Closing a battery case and holding a game console above it are one job here. Take the middle of the case's rim as datum, with y to the rear. The case is 47.6 x 55 mm outside with 1.2 mm walls, and takes 2.2 mm screws at x = ±26, y = ±17. The pack's top is 0.4 mm below the rim, with edges rounded by over 7 mm. The console is 82 mm wide, weighs 0.14 kg and has its lower edges rounded by 2 mm. It is centred on x = -5, its front edge is at y = -47.3 when home, and its underside must lie 3.8 mm above the rim. It slides in from the front onto a fixed cartridge and must stay there until a finger frees it. We make 1,000 robots a year, with one each.

The console arrives sliding, so it needs narrow tracks and a latch at the end of its path. The lid is a 1.6 mm ABS plate with two rails 2.2 mm high, chamfered at the front so that the console rides up onto them. The plate runs forward past the case to support it.

A tongue in a notch of the plate's front forms the catch. It is 12 mm wide and 1.2 mm thick, and its barb stands 2.4 mm above the console's underside. Pressed down by that much at about 20 mm from its root, it strains 1.5 x 1.2 x 2.4 / 20² = 1.1 percent, which ABS stands now and then. The console's rounded edge takes up 2 mm of the barb's height, so only the top 0.4 mm meets its upright front. That is a shallow hold, to be tried with a pull on the first lids. The barb is a wall with three ramps, not a block, so it won't sink.

Two ribs, 1.5 mm deep, locate the lid inside the case with 0.15 mm of play a side, where the pack's round edges leave room. It all moulds in a plain two-part tool.

The part in CadQuery (millimetres):

```python
"""Battery lid. Also the console's cradle: the console slides back along two rails onto its cartridge, and a catch springs up in front of it."""

import cadquery as cq

WALL = 1.6
BOX_AT = (-3, -2.7)
BOX_W = 47.6
BOX_L = 55.0
BOX_WALL = 1.2
BOX_LUGS = [(sx * (BOX_W / 2 + 2.2), sy * 17) for sx in (-1, 1) for sy in (-1, 1)]
BOX_LUG_D = 5.2
CRADLE_X, CRADLE_Y, CRADLE_RAIL_H = (-35.0, 21.0), -44.0, 2.2  # the battery lid's two rails, which the console lies on
CATCH_W, CATCH_T, CATCH_H, CATCH_RAMP = 12.0, 1.2, 2.4, 7.0
CONSOLE_X, CONSOLE_Y = -8, -50
CATCH_AT = (CONSOLE_X - BOX_AT[0], CONSOLE_Y - BOX_AT[1] - 0.1)

right, crest = CRADLE_X[0], WALL + CRADLE_RAIL_H + CATCH_H
catch_x, catch_y = CATCH_AT

lid = (
    cq.Workplane("XY", origin=(right - WALL, CRADLE_Y, 0))
    .box(BOX_W / 2 - right + WALL, BOX_L / 2 - CRADLE_Y, WALL, centered=False)
    .edges("|Z")
    .fillet(1.0 + BOX_WALL)
)
lugs = (
    cq.Workplane("XY")
    .pushPoints([(0, y) for x, y in BOX_LUGS if x > 0])
    .slot2D(2 * BOX_LUGS[-1][0] + BOX_LUG_D, BOX_LUG_D)
    .extrude(WALL)
)
screws = cq.Workplane("XY").pushPoints(BOX_LUGS).circle(1.2).extrude(WALL)
notch = cq.Workplane("XY").center(catch_x, -BOX_L).rect(CATCH_W + 3, BOX_L).extrude(WALL)
lid = lid.union(lugs).cut(screws).cut(notch)

rail_l = BOX_L / 2 - CRADLE_Y - 2
rails = (
    cq.Workplane("XY", origin=(0, 0, WALL))
    .pushPoints([(x, CRADLE_Y + 1 + rail_l / 2) for x in CRADLE_X])
    .rect(BOX_WALL, rail_l)
    .extrude(CRADLE_RAIL_H, taper=1)
)
lid = lid.union(rails).edges(">Z").edges("<Y").chamfer(1.0)

catch = cq.Workplane("XY", origin=(catch_x, catch_y - CATCH_RAMP, 0)).box(
    CATCH_W, -BOX_L / 2 - catch_y + CATCH_RAMP, CATCH_T, centered=(True, False, False)
)
# the barb: a wall with three ramps
barb_profile = (
    cq.Sketch()
    .push([(0, CATCH_RAMP / 2)])
    .rect(CATCH_W, CATCH_RAMP)
    .push([(sx * (CATCH_W - CATCH_T) / 4, (CATCH_RAMP - CATCH_T) / 2) for sx in (-1, 1)])
    .rect((CATCH_W - 3 * CATCH_T) / 2, CATCH_RAMP - CATCH_T, mode="s")
)
barb = (
    cq.Workplane("XY", origin=(catch_x, catch_y - CATCH_RAMP, CATCH_T))
    .placeSketch(barb_profile)
    .extrude(crest - CATCH_T, taper=0.6)
)
ramp = (
    cq.Workplane("YZ", origin=(catch_x, 0, 0))
    .polyline([(catch_y - CATCH_RAMP, CATCH_T), (catch_y - CATCH_T / 2, crest), (catch_y - CATCH_RAMP, crest)])
    .close()
    .extrude(CATCH_W, both=True)
)
lid = lid.union(catch).union(barb).cut(ramp)

# two ribs locate it in the case's corners, clear of the pack's round edges
ribs = (
    cq.Workplane("XY")
    .pushPoints([(sx * (BOX_W - 3 * BOX_WALL - 0.3) / 2, 0) for sx in (-1, 1)])
    .rect(BOX_WALL, BOX_L - 2 * BOX_WALL - 2.0)
    .extrude(-1.5)
)

result = lid.union(ribs)
```
